I need a stud for a hasp to hook over, fixed in a 0.8 mm steel plate that lies flat on a wooden rail. The plate has a 2.6 mm hole, countersunk from behind to 3.5 mm at 90 degrees; nothing may stand out at the back.

The hasp turns on a pin 3.6 mm off the rail, 9 mm from the stud's centre. The inner edge of its crossbar sweeps past at 12.5 mm from the pin's axis and must go over freely, on every box, without adjustment. Between the hasp's cheeks there is 8.4 mm. A tug on the box pulls the crossbar against the stud with 50 N, and tends to lift the bar until it is level with the pin. It must not slip off. The trays may stand slightly ajar when the hasp is swung over. We use 30,000 a year, handled daily.

How far the stud stands out matters most. The bar can lift to 3.6 mm off the rail, so the flank is straight up to 4.0 mm and the top is at 5.0 mm. The last millimetre is a rounded edge, which leads the bar over and draws the trays together if they are a little ajar.

A diameter of 6 mm puts the far side 9 + 3 = 12 mm from the pin, 0.5 mm inside the bar's sweep, and leaves 1.2 mm to each cheek.

It is headed from brass wire, which needs no plating to wear well under the hasp. The 2.5 mm tail goes through the plate and is riveted into the countersink, flush at the back. Even if the tail took all the bending, 50 N acting 2.8 mm above the plate gives 140 / 1.53 = 91 MPa; the wide shoulder bears on the plate and relieves it.

CAD program (CadQuery, mm):

```python
"""Catch stud. It stands higher than the pin, so that a pull on the trays can't lift the hasp off it."""

import cadquery as cq

PLATE_T = 0.8
STUD_D = 6
STUD_H = 5
STUD_R = 1
TAIL_D = 2.5
TAIL_SINK = 3.5


stud = (
    cq.Workplane("XZ")
    .polyline([(0, 0), (TAIL_SINK / 2, 0), (TAIL_D / 2, (TAIL_SINK - TAIL_D) / 2), (TAIL_D / 2, PLATE_T),
               (STUD_D / 2, PLATE_T), (STUD_D / 2, STUD_H), (0, STUD_H)])
    .close()
    .revolve(360, (0, 0, 0), (0, 1, 0))
    .faces(">Z")
    .edges("%CIRCLE")
    .fillet(STUD_R)
)

result = stud
```
